Two sliding doors hang from this rail across a cabinet's front. Datum: mid-width, front face, 3 above the door slot's lower edge; x right, y back, v up, in mm.

- Ends: inside an outline 613 wide, top v = 25, corner radius 50.
- Front: visible from v = -18 to -3; the slot is above.
- Ball guide: 9 wide, on v = -9.5, middle y = 20, squared by one side; M3 every 20 from x = -280 to 280. End blocks: M3 at x = ±295. A block pulls up to 1,250 N.
- Open above for assembly; a lid rests at v = 23.5 on the rear edge and on a 35 long M3 post at x = 0, y = 7.
- Rear, y = 54, M4: (±110, -8), (±220, -8), (±34, 1.75), (±70, 16.5), (±190, 16.5), (241, 16.5), (277, -8), (-249, 16.5), (-269, -8). M3: (-8, 17.5), (-22, 17.5), (-217, 7), (-231, 7).
- Passing the rear: 16 mm pulleys at (±265, 11.24), latch prongs 5.5 x 5 at (±20, 1.75), set within ±1.
- 175 yearly.

The section is constant and long, with one visible face, so it is an aluminium extrusion, anodised. It forms a trough: a 2 mm front lip, a 2.5 mm floor and a 4.5 mm rear wall. That wall gives an M4 screw six turns of thread.

An extruded surface isn't straight enough for a ball guide. The profile therefore carries 0.3 mm of stock on a 12 mm seat and a 1.2 mm high shoulder, and both are milled in one set-up. Under the seat the floor is 5 mm thick, ten turns of M3 for the 1,250 N pull.

In front of the seat the floor lies at v = -11.5, so the 35 mm post ends level with the rear wall. Its screw is countersunk from below.

Windows of 18 mm clear the pulleys, and windows of 10.5 mm clear the prongs at both ends of their setting. The ends are cut to the cabinet's corner curve.

CAD program (FreeCAD, mm):

```python
"""Upper rail."""

import math
import FreeCAD as App
import Part
from FreeCAD import Vector

WIDTH, HEIGHT, CORNER = 620, 424, 53
WALL = 3
FIT = 0.5  # between the shell and what slides into it
INNER_W, INNER_H, INNER_R = WIDTH - 2 * WALL, HEIGHT - 2 * WALL, CORNER - WALL
CHASSIS_W, CHASSIS_H = INNER_W - 2 * FIT, INNER_H - 2 * FIT
CLEAR_M3 = 3.4
SINK_M3 = 6.72
RAIL_HALF, RAIL_FACE = 25, 2
UPPER_EDGE = 18
RAIL_LIP = -3
RAIL_DEPTH, RAIL_SCREW_V, LOW_SCREW_V, RAIL_SCREW_XS = 54, 16.5, -8, (0, -110, 110, -220, 220)
TROUGH_V, TROUGH_T, RAIL_BACK = -14.5, 2.5, 4.5
SEAT_W = 12
SHOULDER_W = 2.5
SHOULDER_RISE = 1.2
FASCIA_T = 1.5
FASCIA_XS = (-190, -70, 70, 190)
BACK_TOP = RAIL_HALF - FASCIA_T
STRUT_L = 35
STRUT_Y = 7
STRUT_V = BACK_TOP - STRUT_L
GUIDE_Y = 20
GUIDE_V = -9.5
GUIDE_PITCH = 20
GUIDE_COUNT = 29
GUIDE_W = 9
GUIDE_H = 10
GUIDE_XS = [(k - GUIDE_COUNT // 2) * GUIDE_PITCH for k in range(GUIDE_COUNT)]
TRAVEL = 209
CARRIAGE_AT = 40
STRIKER_T = 2.5
STRIKER_V = GUIDE_V + GUIDE_H
ANGLE_V = STRIKER_V + STRIKER_T
CLAMP_CAP_T = 1.5
MAGNET_AT = (-25, 17.5)
BLOCK_X = 289
BLOCK_SCREW = 6
PULLEY_X = 265
BELT_PITCH = 2
PULLEY_TEETH = 20
PITCH_R = PULLEY_TEETH * BELT_PITCH / (2 * math.pi)
BELT_BACK = 0.376
CLAMP_FOOT = PITCH_R + BELT_BACK + CLAMP_CAP_T
BELT_V = ANGLE_V + CLAMP_FOOT
PULLEY_WINDOW = 18
HOUSING_SCREWS = [(-24, RAIL_SCREW_V - BELT_V), (12, LOW_SCREW_V - BELT_V)]
IDLER_SCREWS = [(-16, RAIL_SCREW_V - BELT_V), (4, LOW_SCREW_V - BELT_V)]
LATCH_V = STRIKER_V + STRIKER_T / 2
PRONG_X = 20
PRONG_WINDOW = 10.5
LATCH_SCREWS = 68
REED_XS = [-CARRIAGE_AT - MAGNET_AT[0] - x for x in (0, TRAVEL)]
REED_HOLES = 14
REED_V = 7
REEDS = list(zip(REED_XS, (10.5, 0)))  # x and v of the two door switches
REED_SCREWS = [(x + s * REED_HOLES / 2, v + REED_V) for x, v in REEDS for s in (1, -1)]


def outline(corners):
    """A face through square corners (y, v) or (y, v, radius)."""
    points = [Vector(0, c[0], c[1]) for c in corners]
    count = len(points)
    bends = []
    for i, (y, v, *radius) in enumerate(corners):
        p = points[i]
        r = radius[0] if radius else 0
        back = (points[i - 1] - p).normalize() * r
        ahead = (points[(i + 1) % count] - p).normalize() * r
        middle = p + (back + ahead) * (1 - math.sqrt(0.5))
        bends.append((p + back, middle, p + ahead, r))
    edges = []
    for i, (start, middle, end, r) in enumerate(bends):
        if r:
            edges.append(Part.Arc(start, middle, end).toShape())
        edges.append(Part.LineSegment(end, bends[(i + 1) % count][0]).toShape())
    return Part.Face(Part.Wire(edges))


UPPER_SCREWS = [(x, LOW_SCREW_V) for x in RAIL_SCREW_XS[1:]]
LATCH_TAPS = [(s * LATCH_SCREWS / 2, LATCH_V) for s in (1, -1)]
HOUSING_TAPS = [(PULLEY_X + u, BELT_V + w) for u, w in HOUSING_SCREWS]
IDLER_TAPS = [(-PULLEY_X - u, BELT_V + w) for u, w in IDLER_SCREWS]
UPPER_TAPS = UPPER_SCREWS + LATCH_TAPS + HOUSING_TAPS + IDLER_TAPS + [(x, RAIL_SCREW_V) for x in FASCIA_XS]
UPPER_WINDOWS = [(PULLEY_X, BELT_V, PULLEY_WINDOW), (-PULLEY_X, BELT_V, PULLEY_WINDOW), (PRONG_X, LATCH_V, PRONG_WINDOW), (-PRONG_X, LATCH_V, PRONG_WINDOW)]
SEAT_TAPS = sorted(GUIDE_XS + [s * (BLOCK_X + BLOCK_SCREW) for s in (1, -1)])


def chassis_block(edge):
    """What slides into the shell, as deep as the rail and with a height that ends at edge."""
    height = CHASSIS_H + FIT
    block = Part.makeBox(CHASSIS_W, RAIL_DEPTH, height, Vector(-CHASSIS_W / 2, 0, edge - height))
    return block.makeFillet(INNER_R, [e for e in block.Edges if abs(e.Length - RAIL_DEPTH) < 1e-6])


def upper_section(stock=0):
    """The extrusion in (y, v); stock is what the cutter takes off seat and shoulder."""
    wall, floor, shoulder = RAIL_DEPTH - RAIL_BACK, TROUGH_V + TROUGH_T, GUIDE_Y + GUIDE_W / 2
    return outline([(0, -UPPER_EDGE, 0.5), (RAIL_FACE, -UPPER_EDGE, 0.5), (RAIL_FACE, TROUGH_V, 0.5), (RAIL_DEPTH, TROUGH_V, 1), (RAIL_DEPTH, BACK_TOP, 0.5), (wall, BACK_TOP, 0.5),
                    (wall, floor, 1), (shoulder + SHOULDER_W, floor, 1), (shoulder + SHOULDER_W, GUIDE_V + SHOULDER_RISE, 0.5), (shoulder - stock, GUIDE_V + SHOULDER_RISE),
                    (shoulder - stock, GUIDE_V + stock), (shoulder - SEAT_W, GUIDE_V + stock), (shoulder - SEAT_W, STRUT_V, 1), (RAIL_FACE, STRUT_V, 1),
                    (RAIL_FACE, RAIL_LIP, 0.5), (0, RAIL_LIP, 0.5)])


section = upper_section().translated(Vector(-WIDTH / 2, 0, 0))
upper = section.extrude(Vector(WIDTH, 0, 0)).common(chassis_block(RAIL_HALF))

holes = []
for x, v, d in [(*tap, 4) for tap in UPPER_TAPS] + [(*tap, 3) for tap in REED_SCREWS] + UPPER_WINDOWS:  # M4, M3 and windows
    holes.append(Part.makeCylinder(d / 2, RAIL_BACK, Vector(x, RAIL_DEPTH - RAIL_BACK, v), Vector(0, 1, 0)))
for x in SEAT_TAPS:
    holes.append(Part.makeCylinder(1.5, GUIDE_V - TROUGH_V, Vector(x, GUIDE_Y, TROUGH_V)))  # M3
upper = upper.cut(holes)

strut_at = Vector(0, STRUT_Y, TROUGH_V)
screw = Part.makeCylinder(CLEAR_M3 / 2, STRUT_V - TROUGH_V, strut_at)
sink = Part.makeCone(SINK_M3 / 2, CLEAR_M3 / 2, (SINK_M3 - CLEAR_M3) / 2, strut_at)
upper = upper.cut(screw.fuse(sink))

result = upper.removeSplitter()
Part.show(result)
```
